A stepper motor sits some way from the ball screw that it drives, and this part carries the turning between their two flexible couplings. The couplings face each other on one axis. Each has a 14 mm bore, and the bottoms of the two bores are 537 mm apart. In each coupling an M5 set screw enters from the same side, 13 mm from the bore's bottom. The torque is 1.3 Nm in both directions, at up to 960 rpm, and twist shows up as a position error on a 5 mm lead. Carriage plates pass 25 mm in front of the axis; a steel plate stands 33 mm behind it. One is made a year, for an oily workshop.

Bright-drawn C45 bar of 14 mm already fits the coupling bores, so I saw it to 537 mm and mill only the ends. Turning would add work and no function.

Each end has a flat 1 mm deep and 18 mm long. The set screw lands 13 mm in, well inside the flat, and any burr it raises stays below the round surface, so the coupling still slides off. Both flats face the same way, as the screws do.

Strength is no issue: 16 x 1,300/(π x 14³) = 2.4 N/mm². Twist over the full length is about 0.13 degrees, or 0.002 mm on a 5 mm lead. As a beam held at its ends, the shaft would whirl near 5,900 rpm, six times its top speed, so it needs no middle bearing.

The part in FreeCAD (millimetres):

```python
"""Column 1 drive shaft."""

import FreeCAD as App
import Part
from FreeCAD import Vector

BLOCK_X = {"press": -359, "column 2": -640, "column 3": -500, "column 1": -792}
SHAFT_D = 14
FLAT_DEPTH = 1
FLAT_LENGTH = 18
COUPLING_LENGTH = 50
COUPLING_X = 33
MOTOR_COUPLING_X = -172
SHAFT_LENGTH = {head: MOTOR_COUPLING_X - x - COUPLING_X - COUPLING_LENGTH for head, x in BLOCK_X.items()}


def flat(shaft, d, end, length):
    """A flat toward +y on a shaft along z, from its end on."""
    corner = Vector(-d / 2, d / 2 - FLAT_DEPTH, min(end, end + length))
    return shaft.cut(Part.makeBox(d, d / 2 + FLAT_DEPTH, abs(length), corner))


def drive_shaft(length):
    shaft = Part.makeCylinder(SHAFT_D / 2, length)
    shaft = flat(shaft, SHAFT_D, 0, FLAT_LENGTH)
    return flat(shaft, SHAFT_D, length, -FLAT_LENGTH)


result = drive_shaft(SHAFT_LENGTH["column 1"])
Part.show(result)
```
